A safety light curtain rides along with each platen of a mould clamp. This part holds one curtain housing out from the platen's side.

Requirements:
- The housing is 40 x 40 x 690 mm and weighs 1.1 kg. Its back has two M6 threads, 620 mm apart.
- Those threads lie 250 mm out from the platen's side plate.
- The housing's back is in a plane 185 mm behind the mould face. The steel side plate extends from 60 to 240 mm behind that face.
- The light beams must stay aligned after a knock of 150 N on the housing, in the direction of the clamp's travel.
- The platen starts and stops several times an hour, in a dusty hall.
- 160 are needed a year.

Two loose brackets would have to be aligned with each other at every platen. A single C-shaped plate fixes the 620 mm between the screws when it is drilled.

It is 10 mm S235, 670 mm high and 270 mm deep. Two arms, 50 mm high, reach out from a 30 mm back strip, whose edge is welded to the side plate. The space between the arms is open, which saves weight, and 20 mm radii ease the inner corners.

A 150 N knock near one end of the housing falls mostly on one arm, over 220 mm: 150 x 220 / (50 x 10²/6) = 40 N/mm². It springs back.

The two 6.6 mm holes are drilled after cutting, 20 mm from the tips. The plate is flat, so no folding is needed and the same piece serves either side.

The part in CadQuery (millimetres):

```python
"""Curtain arm. The origin is the middle of the welded edge, at half the plate's thickness; the arms reach out toward -y."""

import cadquery as cq

CLEAR = {5: 5.5, 6: 6.6, 8: 9, 10: 11, 12: 13.5, 14: 16, 16: 17.5, 20: 22, 24: 26, 30: 33, 36: 39}
PLATEN_W = 1800
CURTAIN_AT = (165, 1150, -560)
CURTAIN_ARMS = 620

reach = CURTAIN_AT[1] - PLATEN_W / 2

window = (
    cq.Workplane("YZ")
    .center(-reach - 30, 0)
    .rect(2 * reach, CURTAIN_ARMS - 50)
    .extrude(5, both=True)
    .edges("|X")
    .fillet(20)
)
bores = (
    cq.Workplane("YZ")
    .pushPoints([(-reach, -CURTAIN_ARMS / 2), (-reach, CURTAIN_ARMS / 2)])
    .circle(CLEAR[6] / 2)
    .extrude(5, both=True)
)

result = (
    cq.Workplane("YZ")
    .center(-(reach + 20) / 2, 0)
    .rect(reach + 20, CURTAIN_ARMS + 50)
    .extrude(5, both=True)
    .cut(window)
    .cut(bores)
)
```
